Small DC motors need a plain bearing at each end of the rotor, and one part should serve both ends. 80,000 a year, with no oiling in service.
- Shaft: 2 mm, ground, up to 9,400 rpm. Sideways load 3 N running, 9 N at stall.
- A 3.8 mm thrust washer runs against the inner face.
- Front seat: 4.5 mm bore in a drawn steel can, 2.7 mm deep from the inner floor. Its mouth is rounded to R1.2, so the floor is flat only beyond 6.9 mm diameter.
- Rear seat: 4.48 mm bore in a plastic cap, 2.8 mm deep, below a recess 7.8 mm across and 0.6 mm deep.
- Pressed in from inside the motor; running play about 0.03 mm.

With no oiling, the bush has to bring its own: bronze powder, pressed, sintered, sized and filled with oil. At 3 N the bore sees 3 / (2 x 3) = 0.5 MPa at 1 m/s, well within what such bronze stands.

The can's rounded mouth settles the flange. At 7.6 mm it rests on a 0.35 mm ring of flat floor, and it still drops into the cap's 7.8 mm recess. At 0.6 mm thick it lies flush there and gives the thrust washer its face.

The body is 2.6 mm long and ends just inside both seats. Only the part beyond the rounding grips in the can, so it needs a true press fit: 4.53 mm in 4.5. Pressing into the steel closes the bore by about 0.02 mm. The plastic cap stretches instead and hardly closes it. Made 2.05 mm, the bore would end at 2.03 mm in the can, but stay near 2.05 mm in the cap and run there with 0.05 mm play, 0.02 mm more than asked. It is therefore made 2.04 mm, which leaves about 0.02 mm play in the can and 0.04 mm in the cap, both within about 0.01 mm of what is asked. A 0.2 mm chamfer leads the body in.

The part in CadQuery (millimetres):

```python
"""Rotor bush."""

import cadquery as cq

FLANGE_T = 0.6
PRESS = 0.03
CLOSES = 0.02
ROTOR_RUN = 2.02  # the bore once it is pressed into the can; in the plastic cap it stays wider by CLOSES
ROTOR_BUSH_D, ROTOR_BUSH_L, ROTOR_FLANGE_D = 4.5, 2.6, 7.6


def flanged_section(bore, outside, length, flange):
    """Half section of a sintered bush before it is pressed in: the flange's seat at z = 0, the body below it."""
    a, b = (bore + CLOSES) / 2, (outside + PRESS) / 2
    return (
        cq.Workplane("XZ")
        .polyline([
            (a + 0.1, -length),
            (b - 0.2, -length),
            (b, 0.2 - length),
            (b, 0),
            (flange / 2, 0),
            (flange / 2, FLANGE_T),
            (a + 0.1, FLANGE_T),
            (a, FLANGE_T - 0.1),
            (a, 0.1 - length),
        ])
        .close()
    )


bush = flanged_section(ROTOR_RUN, ROTOR_BUSH_D, ROTOR_BUSH_L, ROTOR_FLANGE_D).revolve(360, (0, 0, 0), (0, 1, 0))

result = bush
```
